The lower link of a survey arm needs a cover round its barrel and shoulder roll gear, in two halves that meet at y = 0. This job is the right half, y negative; two a year.

Heights z count from the lean axis, and x points forward. The link's two plates end at z = 128.5. Above them the barrel is 98 mm across; below z = 129 it has side flats at y = ±46. A flange of 99 mm spans z = 197 to 207, and a gear housing of 89 mm stands above it. From z = 250 the shoulder's cover, 105 mm across, turns ±150°. For this half the barrel's flat has two M3 threads, at x = ±12 and z = 124, and the gear housing has one at z = 240, 105° round from the front.

At the back, a cable clamp and its one socket stand on the barrel round z = 180. Their leads need room to 85 mm behind the axis between z = 150 and 195, and to 65 mm up to z = 235.

The halves go on last, over finished wiring. A fabric sleeve slides over them, so keep the outside smooth.

Since the wiring is finished first, the shell can't be a sleeve pushed on from the end; this half comes on from the side. A gap of 0.3 mm at the joint takes up the print's scatter.

The main body follows the barrel: 106 mm across at the bottom, 112 mm in the middle and 105 mm from z = 190 up, the same as the shoulder's cover. It ends at z = 249, 1 mm below it. With a 2.5 mm wall, the inside clears the 99 mm flange by 0.5 mm.

Two bulges at the back make room for the leads. The lower one reaches 92 mm behind the axis, the upper one 72 mm, and both have rounded edges for the sleeve.

Two M3 screws go into the barrel's side flat at z = 124, through a thickened pad. The pad reaches 3 mm under the barrel's round part, which starts at z = 129. With its ledge at that same height there would be no gap, and a print or a coat of paint that comes out thick wouldn't slide in, so the ledge lies at z = 128.5, 0.5 mm lower. A third, at z = 240, goes into the gear's housing, with an oval scallop round its head. There is also a small pad at the front.

Bulges, pads and bosses need no tooling in printed PA12 powder; they cost only their material and their room in the bed. The shell is painted.

CAD program (CadQuery, mm):

```python
"""Link shell right."""

import math
import cadquery as cq

CLEARANCE = {3: 3.4}  # ISO 273 medium
COUNTERBORE = {3: 6.5}
WALL = 2.5  # white covers
GEAR_SHELL = 85 + 4
ROLL_SEAT = 206
BARREL_D = 98
BOSS_D, SEAM = 10, 0.15

LINK_SHELL = [(106, 132), (112, 164), (112, 170), (105, 190), (105, 249)]  # diameter, z
LINK_BUMPS = [(-92, 31, 146, 200), (-72, 24, 190, 238)]  # x of the back, half width, z, z
side = -1

(_, low), (_, high) = LINK_SHELL[0], LINK_SHELL[-1]


def soft_block(start, end, corner, radius, face):
    """An outline extruded, with the edges of one end rounded."""
    size = [b - a for a, b in zip(start, end)]
    return (
        cq.Workplane("XY", origin=start)
        .box(*size, centered=False)
        .edges("|" + face[1])
        .fillet(corner)
        .faces(face)
        .edges()
        .fillet(radius)
    )


def tube(w, past):
    points = [(d / 2 - w, z - past * (z == low) + past * (z == high)) for d, z in LINK_SHELL]
    return (
        cq.Workplane("XZ")
        .polyline([(0, low - past), *points, (0, high + past)])
        .close()
        .revolve(360, (0, 0, 0), (0, 1, 0))
    )


def bumps(w):
    return [
        soft_block((back + w, w - wide, z0 + w), (-30, wide - w, z1 - w), 7 - w, 6 - w, "<X")
        for back, wide, z0, z1 in LINK_BUMPS
    ]


# The outer bodies less the inner ones
whole = tube(0, 0)
for bump in bumps(0):
    whole = whole.union(bump)
whole = whole.union(soft_block((-20, -60, 117), (20, -46, 152), 5, 3, "<Y"))
whole = whole.union(soft_block((45, -16, 132.5), (64, 16, 152), 3, 2.5, ">X"))

link = whole.cut(tube(WALL, 1))
for room in bumps(WALL):
    link = link.cut(room)
# the pad's ledge lies 0.5 under the barrel's step
link = link.cut(cq.Workplane("XY", origin=(0, 0, 128.5)).circle((BARREL_D + 1) / 2).extrude(11.5))

# The top screw, with a boss from its seat up to the skin
grip, sink = 4.5, 5
angle = math.radians(side * 105)
out = cq.Vector(math.cos(angle), math.sin(angle), 0)
seat = cq.Plane(
    origin=out * (GEAR_SHELL / 2 + 4.5) + cq.Vector(0, 0, ROLL_SEAT + 34),
    xDir=(-math.sin(angle), math.cos(angle), 0),
    normal=out,
)
boss = cq.Workplane(seat).workplane(offset=-grip).circle(BOSS_D / 2).extrude(grip + sink)
link = (
    link.union(whole.intersect(boss))
    .cut(cq.Workplane(seat).circle(COUNTERBORE[3] / 2).extrude(sink))
    .cut(cq.Workplane(seat).circle(CLEARANCE[3] / 2).extrude(-grip))
)

# The shell's screws into the barrel
spots = cq.Workplane("XZ", origin=(0, side * 50, 0)).pushPoints([(-12, 124), (12, 124)])
link = link.cut(spots.circle(COUNTERBORE[3] / 2).extrude(14))
link = link.cut(spots.circle(CLEARANCE[3] / 2).extrude(-4))

# the oval scallop round the top screw
oval = cq.Sketch().rect(15, 9).vertices().fillet(4.4)
link = link.cut(cq.Workplane(seat).workplane(offset=2.5).placeSketch(oval).extrude(3.5))

link = link.cut(cq.Workplane("XY", origin=(0, 0, low)).circle(BARREL_D / 2).extrude(ROLL_SEAT - low))
link = link.cut(
    cq.Workplane("XY", origin=(0, side * SEAM, 0)).box(400, 200 + SEAM, 600, centered=(True, False, True))
)

result = link
```
